In a drone's camera gimbal, one link joins the pan motor to the roll motor; 50 a year, outdoors. From the point where pan and tilt axes cross (seen from the front: x right, y back, z up), the pan rotor's face looks down at z = 63. The roll motor's fixed face looks back at y = 75, on an axis at x = 12, z = 4. Both motors are 42 mm across, with a 9 mm bore and four M2.5 screws on a 28 mm circle; the roll motor also has two plugs on its fixed face. Ten thin wires come down the pan shaft and go on through the roll shaft, four of them by way of these plugs. The camera sweeps up to z = 54.7 under the pan axis, the hull's floor is at z = 66.5 with a 62 mm opening round that axis, and a tray lies below z = −10; its front edge is at y = 88 within 16 mm of the middle, and slants from there to y = 79 at 33 mm and beyond. A fixed 6 mm post at (0, 25), ending at z = 66, must stop pan at 165° each way. The link carries 0.5 kg, at up to 3 g.

The wires decide the form: a hollow beam that ends in a box behind the roll motor. A shape like that, 50 times a year, I print in PA12 powder.

Under the pan axis there are only 8.3 mm between rotor and camera, so the hub is 7 mm thick, which leaves a gap of 1.3 mm. An 8 mm hub would leave 0.3 mm, no more than the tolerance of the print, and the camera could rub on it at the end of its roll. The beam deepens to 16 mm toward the roll motor, where the bending is greatest: 0.5 kg at 3 g and 75 mm is 1.1 N m, about 1 MPa on a 26 mm wide beam. A 12 × 3.5 mm tunnel takes the wires.

The box is 38 mm wide with 2 mm walls and open at the back, at y = 92, so plugs and screws can be reached before a lid goes on. A 3 mm wall carries the motor, with windows for both plugs, and a small bridge inside holds a cable tie. The rotor's screw heads sink into counterbores.

A lug, 7 mm wide, rises to z = 70 at 25 mm radius, opposite the post, and overlaps its height by 4 mm.

CAD program (FreeCAD, mm):

```python
"""Pan arm. Reaches back from the pan motor, and down to the roll motor."""

import math
import FreeCAD as App
import Part
from FreeCAD import Vector

PLATE_Z = 21
TILT_Z = -97
GIMBAL_MOTOR_L = 23
GIMBAL_BORE = 9
GIMBAL_PCD = 28
GIMBAL_SOCKETS = (0, 90)
ROLL_TURN = 45
DAMPER_H = 10
PAN_Z = DAMPER_H - PLATE_Z
PAN_STOP_R = 25
PAN_LUG = (7, 5, 7)
CAMERA_SWING = 38  # radius of the camera's back round the tilt axis
YOKE_WALL = 2
MOTOR_WALL = 3
HOUSING_R = 5
BEAM_W, YOKE_T, TUNNEL_W, TUNNEL_WALL = 26, 12, 12, 1.5  # hollow beams: this one, and that of the yoke, which joins the roll motor to the camera
YOKE_BACK = (CAMERA_SWING + 2, CAMERA_SWING + 2 + YOKE_T)
ROLL_X, ROLL_Y, ROLL_Z = 12, YOKE_BACK[1] + GIMBAL_MOTOR_L, 4  # the roll axis lies toward the tilt motor, to balance it
PAN_ARM_T, PAN_ARM_W, PAN_ARM_BACK, PAN_ARM_FILLET = (7, 16), 38, 92, 12  # thin at the hub, where the camera rolls under it
PAN_ARM_SLANT = -math.degrees(math.atan2(ROLL_X, ROLL_Y + MOTOR_WALL))
PAN_ARM_Z = (ROLL_Z - 7.5, PAN_Z - GIMBAL_MOTOR_L - TILT_Z)  # its housing passes over the battery tray
PAN_ARM_SCREWS = [(x, z) for x in (ROLL_X - 14.5, ROLL_X + 14.5) for z in (25, 56)]
PAN_ARM_TIE = (ROLL_X, 84.5, 40)
X, Y, Z = Vector(1, 0, 0), Vector(0, 1, 0), Vector(0, 0, 1)


def polar(radius, count, start=0):
    """Points on a circle."""
    return [(radius * math.cos(a), radius * math.sin(a)) for a in (math.radians(start + 360 * k / count) for k in range(count))]


GIMBAL_HOLES = polar(GIMBAL_PCD / 2, 4, 45)


def boss(d, at, way, length):
    """A cylinder that starts at a point."""
    return Part.makeCylinder(d / 2, length, Vector(*at), way)


def block(xs, ys, zs):
    """A box between two values of each coordinate."""
    return Part.makeBox(xs[1] - xs[0], ys[1] - ys[0], zs[1] - zs[0], Vector(xs[0], ys[0], zs[0]))


def span(width, middle=0):
    return middle - width / 2, middle + width / 2


def slot(start, end, width, height):
    """An upright slab with round ends, centred on two points."""
    way = (end - start).normalize() * (width / 2)
    side = Vector(-way.y, way.x, 0)
    outline = Part.Wire([
        Part.LineSegment(start + side, end + side).toShape(),
        Part.Arc(end + side, end + way, end - side).toShape(),
        Part.LineSegment(end - side, start - side).toShape(),
        Part.Arc(start - side, start - way, start + side).toShape(),
    ])
    return Part.Face(outline).extrude(Vector(0, 0, height))


def pan_arm_back(y, inset=0):
    low, high = PAN_ARM_Z
    back = block(span(PAN_ARM_W - 2 * inset, ROLL_X), (y, PAN_ARM_BACK), (low + inset, high - inset))
    return back.makeFillet(HOUSING_R - inset, [e for e in back.Edges if e.BoundBox.YLength > 1])


def rotor_seat(place, thickness):
    """Cable hole and counterbores under a rotor; the placement's z looks into the piece."""
    holes = [boss(GIMBAL_BORE + 2, (0, 0, 0), Z, MOTOR_WALL)]
    for u, v in GIMBAL_HOLES:
        holes.append(boss(2.8, (u, v, 0), Z, MOTOR_WALL))
        holes.append(boss(5.6, (u, v, MOTOR_WALL), Z, thickness - MOTOR_WALL))
    return [hole.transformed(place.toMatrix()) for hole in holes]


def stator_seat(place, sockets):
    """Cable hole, screw holes and plug windows in the wall behind a stator; the placement's z looks into the motor."""
    openings = [boss(GIMBAL_BORE + 1, (0, 0, -MOTOR_WALL), Z, MOTOR_WALL)]
    for u, v in GIMBAL_HOLES:
        openings.append(boss(2.8, (u, v, -MOTOR_WALL), Z, MOTOR_WALL))
    for angle in sockets:
        window = block(span(7, GIMBAL_PCD / 2), span(10), (-MOTOR_WALL, 0))
        openings.append(window.rotated(Vector(0, 0, 0), Z, angle))
    return [opening.transformed(place.toMatrix()) for opening in openings]


def tie_bridge(top, height):
    x, y, z = top
    bridge = block(span(3, x), (y - height, y), span(8, z))
    return bridge.cut(block(span(3, x), (y - 4, y - 1.5), span(4, z)))


top, floor, (thin, thick) = PAN_ARM_Z[1], ROLL_Y + MOTOR_WALL, PAN_ARM_T
hub_r = PAN_ARM_W / 2
hub, end = Vector(0, 0, 0), Vector(ROLL_X, floor, 0)

points = [(-hub_r, top), (-hub_r, top - thin), (hub_r, top - thin), (ROLL_Y, top - thick), (ROLL_Y, ROLL_Z), (floor, ROLL_Z), (floor, top), (-hub_r, top)]
side = Part.Face(Part.makePolygon([Vector(-PAN_ARM_W, y, z) for y, z in points])).extrude(X * (2 * PAN_ARM_W))
corner = Vector(0, ROLL_Y, top - thick)
side = side.makeFillet(PAN_ARM_FILLET, [e for e in side.Edges if e.CenterOfMass.distanceToPoint(corner) < 0.01])
outline = Part.makeCylinder(hub_r, top).fuse(slot(hub, end, BEAM_W, top)).removeSplitter()
arm = side.common(outline)

lug_xs, lug_ys = span(PAN_LUG[0]), span(PAN_LUG[1], -PAN_STOP_R)
arm = arm.multiFuse([
    block(lug_xs, (lug_ys[0], 0), (top - thin, top)),
    block(lug_xs, lug_ys, (top, top + PAN_LUG[2])),
    pan_arm_back(ROLL_Y),
    boss(PAN_ARM_W - 2, (ROLL_X, ROLL_Y, ROLL_Z), Y, MOTOR_WALL),
]).removeSplitter()
arm = arm.cut(pan_arm_back(floor, YOKE_WALL))

tunnel = slot(hub, end, TUNNEL_W, thin - YOKE_WALL - TUNNEL_WALL)
arm = arm.cut(tunnel.translated(Vector(0, 0, top - thin + TUNNEL_WALL))).removeSplitter()

rotor = App.Placement(Vector(0, 0, top), App.Rotation(Z, PAN_ARM_SLANT) * App.Rotation(X, 180))
stator = App.Placement(Vector(ROLL_X, ROLL_Y, ROLL_Z), App.Rotation(Y, -ROLL_TURN) * App.Rotation(X, 90))
for hole in rotor_seat(rotor, thin) + stator_seat(stator, GIMBAL_SOCKETS):
    arm = arm.cut(hole)

arm = arm.fuse(tie_bridge(PAN_ARM_TIE, PAN_ARM_TIE[1] - floor))
for x, z in PAN_ARM_SCREWS:
    arm = arm.fuse(boss(6, (x, floor, z), Y, PAN_ARM_BACK - floor))
    arm = arm.cut(boss(1.7, (x, PAN_ARM_BACK, z), -Y, 9))

result = arm.removeSplitter()
Part.show(result)
```
